Under a vibratory finishing bowl, drive belts run inside the fixed base. Fingers and splashes can reach them through the gap between the base's top and the shaking bowl. Please design the part that closes this gap against fingers and splashes. It travels with the bowl.

Heights are from the base's flat top, with the bowl empty:
- The bowl's bearing plate is a disc 360 mm across. Its edge runs from 34.7 to 60.1 mm.
- Radial ribs start at 60.1 mm and block everything above.
- The base's top has a 330 mm hole on the same axis and is flat outside it. The belts pass under this hole, 41 mm down.
- A 6 mm grease hose must pass through radially, at 25 mm.

At rest the remaining opening may be 10 mm at most. The rated charge lowers the bowl by 5 mm, and it shakes up to 2.5 mm each way vertically at 1,238 cycles a minute. An overloaded bowl can sink further. Expect bearing grease and soapy water. We need 40 a year.

A standing gap of 10 mm would leave 10 − 5 − 2.5 = 2.5 mm under a charged, running bowl, but it would not keep fingers off the belts. ISO 13857 asks for 80 mm of reach behind a slot of more than 8 and up to 10 mm, and here the belts are about 60 mm away: 19 mm across the base to its hole, and 41 mm down. So the ring hangs 2 mm lower, to a standing gap of 8 mm. A slot of 8 mm needs only 20 mm of reach, and still leaves 8 − 5 − 2.5 = 0.5 mm. An overloaded bowl will close it, so the curtain is rubber: its edge gives way on the base, where a steel ring would hammer. Nitrile rubber withstands the grease.

It is a strip of 4.76 mm sheet, laser-cut, bent into a ring and bonded at its joint, which needs no mould for 40 a year. The ring is 52.1 mm high. The upper 25.4 mm covers the plate's whole edge and stops level with the ribs; the other 26.7 mm hangs free. Its inside is 359.4 mm across on the 360 mm plate, because a band clip squeezes the rubber by 0.3 mm all round.

One 6 mm hole, 17 mm above the lower edge, fits closely round the grease hose, so the hose leaves no opening for splashes.

CAD program (CadQuery, mm):

```python
"""Drive curtain. Hangs from the lower bearing plate, to keep fingers and splashes from the belts. z = 0 at its lower edge, 8 mm above the base's top."""

import math

import cadquery as cq

PLATE_5_8 = 15.88
BASE_H = 508
BASE_TOP_T = PLATE_5_8
BASE_TOP_Z = BASE_H + BASE_TOP_T
LOWER_SEAT_Z = 560
BEARING_PLATE_T = 24
LOWER_PLATE_R = 180
TUBE_Z0 = LOWER_SEAT_Z + BEARING_PLATE_T
RIB_AZ = [5 + 60 * k for k in range(6)]
AIR_AZ = [az - 30 for az in RIB_AZ]
CURTAIN_T, CURTAIN_GAP = 4.76, 8  # the gap is narrow enough to keep fingers off the belts, and wider than sag and stroke under the rated charge
CURTAIN_NIP = 0.3  # squeezed so far by its clamp
CURTAIN_R, CURTAIN_Z = LOWER_PLATE_R + CURTAIN_T - CURTAIN_NIP, BASE_TOP_Z + CURTAIN_GAP
HOUSING_FLANGE_T = 22
LOWER_PORT_AZ = AIR_AZ[0]
CLIP_D = 6


def radial(az, r, z):
    """A place on an upright cylinder: z points outward, y upward."""
    c, s = math.cos(math.radians(az)), math.sin(math.radians(az))
    return cq.Plane(origin=(r * s, -r * c, z), xDir=(c, s, 0), normal=(s, -c, 0))


CURTAIN_EYE = radial(LOWER_PORT_AZ, CURTAIN_R - CURTAIN_T / 2, LOWER_SEAT_Z - HOUSING_FLANGE_T / 2 - CURTAIN_Z)

eye = cq.Workplane(CURTAIN_EYE).circle(CLIP_D / 2).extrude(1.5 * CURTAIN_T, both=True)

curtain = (
    cq.Workplane("XY")
    .circle(CURTAIN_R)
    .circle(CURTAIN_R - CURTAIN_T)
    .extrude(TUBE_Z0 - CURTAIN_Z)
    .cut(eye)
)

result = curtain
```
